An 8 mm hauling wire rubs sideways against this idle roller where it leaves a deck. 80 are needed a year.

- It turns on a fixed pin of 20 mm, between two plates 170 mm apart.
- A flanged bronze bush goes in each end: 20 mm bore, 26 mm outside, 17 mm long under a flange 32 mm across and 3 mm thick. The flanges run against the plates.
- The wire can load it with 13.5 kN near the middle.
- A crossing roller of 50 mm diameter has its axis 58 mm from this one.
- Grit and rain reach it. Speed is a few metres a minute.

I make it from 50 mm bright S235 bar, whose drawn surface serves as the running face. Only the ends and the bore need machining, and the outside is painted. With a crossing roller of the same size, 50 mm leaves an 8 mm gap.

The length is 162.5 mm. Two 3 mm flanges bring that to 168.5 mm, so 1.5 mm of end play remains between the plates.

The bore is 25 mm, drilled from both ends, and clears the pin all along. Each end is bored to 26 mm for 20 mm, which presses the bush in with 3 mm of depth to spare.

The bushes carry the roller about 145 mm apart, so the wire bends it with 13,500 × 145 / 4 = 490 N m. The 50/25 section has a modulus of 11,500 mm³, and the stress is 43 MPa. Edges have a 0.5 mm chamfer, which leads the bushes in.

CAD program (FreeCAD, mm):

```python
"""Upright roller."""

import FreeCAD as App
import Part
from FreeCAD import Vector

ROLLER_EDGE = 0.5
FORK_PLAY = 1.5  # end play in all, between the bushes' flanges and the plates
FAIRLEAD_H = 170
ROLLER_D = 50
ROLLER_BORE = 25
BUSH = (20, 26, 20, 32, 3)
ROLLER_END = BUSH[4] + FORK_PLAY / 2


def broken(profile, edge):
    """A counter-clockwise (r, z) outline with a lead-in chamfer on each square outer corner."""
    out = []
    for a, b, c in zip(profile[-1:] + profile[:-1], profile, profile[1:] + profile[:1]):
        u, v = b - a, c - b
        square = u.x * u.z == 0 and v.x * v.z == 0 and u.cross(v).y < 0 and b.x > 0 and min(u.Length, v.Length) > 2 * edge
        out += [b - u * (edge / u.Length), b + v * (edge / v.Length)] if square and edge else [b]
    return out


def roller_profile(span):
    length, seat, deep = span - 2 * ROLLER_END, BUSH[1] / 2, BUSH[2]
    return [Vector(r, 0, z) for r, z in [
        (seat, 0), (ROLLER_D / 2, 0), (ROLLER_D / 2, length), (seat, length), (seat, length - deep),
        (ROLLER_BORE / 2, length - deep), (ROLLER_BORE / 2, deep), (seat, deep)]]


profile = roller_profile(FAIRLEAD_H)
edge = ROLLER_EDGE

points = broken(profile, edge)
face = Part.Face(Part.makePolygon(points + points[:1]))
body = face.revolve(Vector(0, 0, 0), Vector(0, 0, 1), 360)

result = body
Part.show(result)
```
